A short parcel conveyor needs the bodies of its two end rollers, 2,000 a year in all. Measure from the roller's middle, along its axis.

A flat belt, 420 mm wide, comes off a slider bed and wraps half round the roller. The axis lies 25 mm below the bed's surface, and the belt must leave the bed level. It has to run in the middle without side guides, in both directions.

End plugs are pressed in at ±200 mm. Their spigots are 44.58 mm in diameter and 14 mm long; outside, their heads begin at 49.2 mm, and the belt reaches 10 mm past the tube.

The parcel presses down with 200 N, and one roller passes 7 N m at peak from plug to belt. The belt, 2 mm of PVC on polyester, is stretched by 0.4 %, and both its runs pull on the roller. Bearings in the plug heads carry the roller, 414 mm apart from middle to middle. Weight matters, as the conveyor rides high on a robot. Dry, dusty, 5 to 40 °C.

The belt must leave the bed level, which fixes the diameter at 50 mm. To save weight up high, I take 6061 tube with a 3 mm wall and turn only what needs it.

The belt centres itself on a crown. The middle 220 mm stays cylindrical, and the last 90 mm at each end tapers by 0.4 mm in radius, down to the plug heads' 49.2 mm. The crown works the same both ways round.

Each end is bored to 44.5 mm for 15 mm, which gives the plugs 0.08 mm of interference, and has a 0.5 mm lead-in. The wall there is still 2.35 mm. The press alone passes the torque, so the bore is held to JS8.

With 200 N in the middle of a 414 mm span, the tube sees 21 N m, or 4 MPa, and sags under 0.04 mm. The belt pulls far harder. Such a belt takes about 8 N per mm of width at 1 % stretch, so at 0.4 % its two runs pull with 2.7 kN. Spread over the span, that gives 140 N m, or 28 MPa, which is little for 6061-T6 even as the roller turns, and it bows the tube by 0.3 mm towards the bed. The bow shortens the belt's way round the middle by 0.6 mm, while the crown lengthens it by 1.3 mm. The crown still leads, but twice the stretch would use up nearly all of it, so the belt must not be tightened beyond 0.4 %. Facing, crown and bore of each end are turned in one chucking.

The part in OpenSCAD (millimetres):

```openscad
/* Roller tube. Crowned by a taper at each end, which keeps the belt in the middle. */

$fn = 96;

ROLLER_D = 50;
ROLLER_L = 400;
ROLLER_WALL = 3;
ROLLER_SEAT = 44.5;
CROWN = 0.4;
CROWN_L = 90;
PLUG_L = 14;
CHAMFER = 0.5;

r = ROLLER_D / 2;
seat = ROLLER_SEAT / 2;
half = ROLLER_L / 2;

// The half section at the upper end, as corners [radius, z], from the outside to the bore.
end = [
    [r, half - CROWN_L],
    [r - CROWN, half],
    [seat + CHAMFER, half],
    [seat, half - CHAMFER],
    [seat, half - PLUG_L - 1],
    [r - ROLLER_WALL, half - PLUG_L - 1.5]
];

module tube() {
    rotate_extrude()
        polygon(concat(
            end,
            [for (i = [len(end) - 1 : -1 : 0]) [end[i][0], -end[i][1]]]
        ));
}

tube();
```
